A steel strip seals the slot in the top of a linear axis. It rises through the moving carriage, and at each end of the carriage a roller has to lay it back into its recess.

The strip is 110 mm wide and 0.1 mm thick. Its recess is 110.8 mm wide, with rims that stand 0.4 mm above the strip's upper face. The roller's axis is fixed 7.4 mm above that face. The roller must hold the strip down without pinching it against the body. It turns on a fixed 7 mm shaft in two ball bearings, 7 × 11 × 3 mm, whose outer rings are 9.7 mm inside. The arms that hold the shaft are 126 mm apart, and loose sleeves take up what the roller leaves.

Only friction with the strip drives it, at up to 500 mm/s with frequent reversals. The carriage may warm by 30 °C. The strip must stay unscratched. We build 1,200 of these a year.

Friction alone spins this roller up at every reversal, so it should be light, and it must not mark the strip. Ground acetal rod does both. With a 9.5 mm bore the roller weighs about 12 g; in steel it would be about 70 g and would skid more.

The diameter is 14 mm. With the axis 7.4 mm up, that leaves 0.4 mm above the flat strip, so the roller presses on the rising bend but can't pinch the strip on the body.  Its bottom is level with the recess's rims, so its 108 mm length has to stay between them, and does by 1.4 mm a side.

Each end is bored for a bearing, 3 mm deep and 0.08 mm under size. Acetal grows more than steel: 11 × 0.0001 × 30 = 0.03 mm over 30 °C, so the press fit still holds. The 9.5 mm bore leaves a shoulder for the outer ring.

CAD program (build123d, mm):

```python
"""Strip roller."""

from build123d import *

LEAD_IN, ROD_CHAMFER = 0.5, 0.3  # of the bearing seats; of the roller's ends
ROLLER_D, ROLLER_L, ROLLER_BORE, ROLLER_FIT = 14, 108, 9.5, 0.08  # it holds the rising strip down without pinching it on the body
ROLLER_BEARING_D = 11
ROLLER_BEARING_W = 3
FAR = (0, 1, 0)
RIGHT = (1, 0, 0)
SIDES = (-1, 1)
ON = (Align.CENTER, Align.CENTER, Align.MIN)


def facing(at, way):
    """The place at a point whose z axis runs along way."""
    return Plane(origin=at, x_dir=FAR if way[0] else RIGHT, z_dir=way).location


def bored(mouths, way, d, depth):
    with Locations(*[facing(at, way) for at in mouths]):
        Cylinder(d / 2, depth, align=ON, mode=Mode.SUBTRACT)


def seat(mouth, way, d, depth):
    """A fitting bore with its lead-in."""
    bored([mouth], way, d, depth)
    with Locations(facing(mouth, way)):
        Cone(d / 2 + LEAD_IN, d / 2, LEAD_IN, align=ON, mode=Mode.SUBTRACT)


with BuildPart() as roller:
    Cylinder(ROLLER_D / 2, ROLLER_L)
    chamfer(roller.edges().filter_by(GeomType.CIRCLE), ROD_CHAMFER)
    Hole(ROLLER_BORE / 2)
    for e in SIDES:  # a bearing is pressed into each end
        seat((0, 0, e * ROLLER_L / 2), (0, 0, -e), ROLLER_BEARING_D - ROLLER_FIT, ROLLER_BEARING_W)

result = roller.part
```
